Hollow rotor shaft for a robot joint, 2,020 rpm. A Ø17 tube that turns separately runs through it. Positions are along z, in mm:

| z | Neighbour |
|---|---|
| 9.5–16.5 | sealed bearing, 30 bore, floating; keeps gear grease out of the shaft's bore |
| 17.8–25 | gear cam, Ø32 bore with flats 30.2 apart, bonded |
| 53.5–57.5 | rubber lip seal for a Ø35 shaft |
| 64–94 | motor rotor, Ø33 bore, bonded |
| 100.5–107.5 | bearing, 30 bore; locates the shaft |
| 107.5–109.5 | loose spacer, 30.1 bore |
| 109.5–116.2 | brake stack; its washers have a Ø28.2 bore with flats 25.15 apart |
| 116.2–118.7 | M28x1 nut, clamping stack, spacer and bearing |
| 119–120.6 | encoder ring, 22 bore, bonded |

The motor gives 3.6 Nm; the brake slips at 6.7 Nm. Gear thrust is estimated at 424 N at worst. There is gear grease on the cam's side of the seal; the motor side must stay dry. Make 1,200 a year.

Every neighbour has to slide on from one end or the other, so the shaft is thickest at the seal, Ø35, and steps down both ways. The Ø20 bore leaves 1.5 mm round the inner tube.

The rotor's seat runs on to z = 100.5 and ends in a shoulder. The nut clamps the rear bearing against it, which takes the gear's thrust. The journal stops at z = 109, inside the spacer, so the spacer bridges the step and the brake stack never lands on it.

Two flats drive the cam and another two, 25 mm apart, the brake washers. At that section, the thinnest that carries torque, taken as a 25/20 mm tube, 6.7 Nm gives about 4 MPa. Stress decides nothing here; the bores do.

Bonded seats are 0.06 mm under size for adhesive. C45 turns well and can be induction hardened where the lip runs. That land is then plunge ground together with both journals, because a spiral grinding mark would pump grease past the seal.

CAD program (OpenSCAD, mm):

```openscad
// Large motor shaft.

$fn = 96;
eps = 0.01;

BEARING_WIDTH = 7;
BEARING_LIP = 1.5;
CAM_HUB = 8;        // from z = back to the end of the cam's seat
CAM_FLAT = 0.9;     // depth of the cam's two flats
FLAT_PLAY = 0.08;   // room for the adhesive at each
WINDING_GAP = 1;
BRAKE_LIFT = 0.5;
JOURNAL_SHORT = 0.5;
CODE_SEAT = 10;
CODE_RING = 1.6;
GLUE = 0.03;
JOURNAL_TIGHT = 0.005;

floor_thick = 15;
back = 17;
gear_length = 42;
stack = 30;
end_turns = 4;
winding = 6;
journal = 30;
shaft_bore = 20;
tail = 28;
flats = 25;

// The heights of the stack
shoulder = back + gear_length;
stack_from = shoulder + WINDING_GAP + end_turns;
stack_to = stack_from + stack;
rear_bearing = stack_to + winding + 0.5;
front_bearing = back - 0.5 - BEARING_WIDTH;
deck = rear_bearing + BEARING_WIDTH + BEARING_LIP;
brake = deck + BRAKE_LIFT;
tail_from = brake - JOURNAL_SHORT;
code = deck + CODE_SEAT;
cam = back + CAM_HUB;
end = code + CODE_RING;

pilot = journal + 2;
rotor_bore = journal + 3;
seal_land = journal + 5;
code_bore = shaft_bore + 2;

journal_r = journal / 2 + JOURNAL_TIGHT;
pilot_r = pilot / 2 - GLUE;
land_r = seal_land / 2;
rotor_r = rotor_bore / 2 - GLUE;
spigot_r = code_bore / 2 - GLUE;

function xy(p) = [p[0], p[1]];
function toward(a, b, c) = a + c * (b - a) / norm(b - a);

// The corners of a profile; [r, z, c] is a corner with a chamfer c.
function broken(points) = let (n = len(points)) [
    for (i = [0 : n - 1])
        let (
            before = xy(points[(i + n - 1) % n]),
            point = xy(points[i]),
            after = xy(points[(i + 1) % n])
        )
        each len(points[i]) > 2
            ? [toward(point, before, points[i][2]), toward(point, after, points[i][2])]
            : [point]
];

module turned(profile) {
    rotate_extrude()
        polygon(broken(profile));
}

// Front journal, seat of the wave generator, land of the seal, seat of the rotor,
// rear journal, the brake's tail, and the spigot of the code ring.
// The land is induction hardened, and then plunge ground, free of lead, together with both journals.
shaft_profile = [
    [shaft_bore / 2, front_bearing],
    [journal_r, front_bearing, 0.5],
    [journal_r, back - 0.5],
    [pilot_r, back - 0.5, 0.3],
    [pilot_r, cam],
    [land_r, cam, 0.8],
    [land_r, stack_from],
    [rotor_r, stack_from],
    [rotor_r, rear_bearing, 0.4],
    [journal_r, rear_bearing],
    [journal_r, tail_from, 0.2],
    [tail / 2, tail_from],
    [tail / 2, code, 0.3],
    [spigot_r, code],
    [spigot_r, end, 0.3],
    [shaft_bore / 2, end]
];

// Room beside a pair of flats
module shaft_flats(across, from, to) {
    for (side = [-1, 1])
        translate([side * across - across / 2, -across, from])
            cube([across, 2 * across, to - from]);
}

difference() {
    turned(shaft_profile);

    // One pair drives the wave generator, the other the brake's washers.
    shaft_flats(pilot - 2 * (CAM_FLAT + FLAT_PLAY), back - 0.5 - eps, cam);
    shaft_flats(flats, tail_from, code + eps);
}
```
